A welding robot's forearm ends in a reducer whose outer ring stays still while the wrist rolls. Technicians re-zero this axis with a gauge bridge and need a lasting sign of where it goes.

Datum: the roll axis and the forearm's end face.

- Sit on the ring: 190 mm diameter, painted blue, from 0 to 20 mm ahead of the face, with 0.5 mm chamfers at both edges.
- Centre on the horizontal radius at the robot's near side.
- Leave open the two 6 mm gauge holes on that line, 15 mm behind and 52.5 mm ahead of the face.
- Stay within 105 mm of the axis, where a cable bracket sweeps past.
- No holes may be made in the ring, which encloses grease and bearings.
- Carry no load; survive wiping, grease and spatter.
- 300 a year.

With no holes allowed, the marker is glued on, so it has to follow the ring. A flat strip 30 mm long would stand off by 15² / (2 x 95) = 1.2 mm at its ends and soon peel. I therefore roll it to an inside radius of 94.98 mm, which spans 18° of the ring.

The ring offers 19 mm between its chamfers. A width of 18 mm leaves 0.5 mm at each side and keeps well away from both gauge holes.

Aluminium 5052-H32, 1 mm thick, rolls easily and doesn't rust. Left bare, it shows up against blue paint. Its outer face lies 96 mm from the axis, 9 mm inside the limit set for the bracket. Laser cutting needs no tool for so small a batch, and the blank is a plain rectangle.

CAD program (build123d, mm):

```python
"""Zero plate.

Z is the roll axis, pointing ahead; z = 0 is the plate's rear edge, which goes 1 mm ahead of the forearm's end face.
The arc runs from +X 18 degrees toward +Y; its middle, at 9 degrees, goes on the horizontal radius at the near side.
"""

import math
from collections import namedtuple
from build123d import *

SLIP = 0.04
SHIM = 0.5
ZERO_PLATE = (30, 18)
TAG_T = 1
WRIST_PILOT = 90
Reducer = namedtuple("Reducer", "ratio case carrier crank bearing rows kilos")
REDUCERS = {
    "waist": Reducer(37, (0, (440, 25), (520, 55), (456, 107)), (2, (390, 108), (420, 115)), (2, (190, 50), (200, 70), (190, 133)), (374, 416, 22), (6, 79), (36, 60, 10, 3)),
    "shoulder": Reducer(201, (12, (300, 90), (340, 125), (286, 131)), (0, (270, 122)), (-30, (56, 50), (66, 70), (56, 122)), (250, 284, 20), (18, 68), (17.5, 40, 2.2, 1.8)),
    "elbow": Reducer(185, (2, (238, 55), (250, 75), (295, 100)), (4, (206, 88), (226, 120)), (-25, (56, 50), (66, 70), (56, 105)), (190, 222, 18), (8, 64), (10.5, 25, 2, 1.2)),
    "roll": Reducer(57, (0, (158, 35), (190, 55)), (0, (138, 56), (156, 80)), (-10, (60, 36), (68, 50), (60, 66)), (133, 150, 10), (4, 40), (2.6, 7.4, 1.1, 0.25)),
    "bend": Reducer(71, (0, (158, 35), (190, 55)), (3, (138, 56), (156, 80), (WRIST_PILOT, 84)), (3, (60, 36), (68, 50), (60, 64 - SHIM), (25, 99)), (133, 150, 10), (6, 40), (2.8, 6.8, 1.5, 0.25)),
    "twist": Reducer(57, (0, (134, 32), (160, 47)), (0, (116, 48), (132, 59), (60, 63)), (-22, (15, SHIM - 4), (36, 20), (44, 32), (36, 50)), (110, 126, 9), (4, 26), (1.5, 4.1, 0.45, 0.18))}


def wrapped(*circles):
    """The face inside a line drawn anticlockwise round circles (x, y, r); a negative r is a hollow, none is a corner."""
    circles = [(Vector(*c[:2]), c[2] if len(c) > 2 else 0) for c in circles]
    spans, edges = [], []
    for (a, r), (b, s) in zip(circles, circles[1:] + circles[:1]):
        out = (b - a).normalized().rotate(Axis.Z, -math.degrees(math.acos((r - s) / (b - a).length)))
        spans.append((a + out * r, b + out * s, out.rotate(Axis.Z, 90)))
    for (_, last, way), (start, end, _) in zip(spans[-1:] + spans, spans):
        if (start - last).length > 1e-6:
            edges.append(Edge.make_tangent_arc(last, way, start))
        edges.append(Edge.make_line(start, end))
    return Face(Wire(edges))


def contour(*corners):
    """The face inside corners (x, y), or (x, y, r) where one is rounded."""
    if sum(a[0] * b[1] - a[1] * b[0] for a, b in zip(corners, corners[1:] + corners[:1])) < 0:
        corners = corners[::-1]
    circles = []
    for before, corner, after in zip(corners[-1:] + corners, corners, corners[1:] + corners[:1]):
        at, r = Vector(*corner[:2]), corner[2] if len(corner) > 2 else 0
        a, b = (Vector(*before[:2]) - at).normalized(), (Vector(*after[:2]) - at).normalized()
        centre = at + (a + b) * (r / abs(a.cross(b).Z)) if r else at
        circles.append((centre.X, centre.Y, math.copysign(r, b.cross(a).Z)))
    return wrapped(*circles)


def oblong(x0, x1, y0, y1, r=0):
    return contour((x0, y0, r), (x1, y0, r), (x1, y1, r), (x0, y1, r))


ZERO_PLATE_R = (REDUCERS["roll"].case[-1][0] - SLIP) / 2
ZERO_PLATE_ARC = math.degrees(ZERO_PLATE[0] / (ZERO_PLATE_R + TAG_T / 2))

with BuildPart() as plate:
    with BuildSketch(Plane.XZ):
        add(oblong(ZERO_PLATE_R, ZERO_PLATE_R + TAG_T, 0, ZERO_PLATE[1]))
    revolve(axis=Axis.Z, revolution_arc=ZERO_PLATE_ARC)

result = plate.part
```
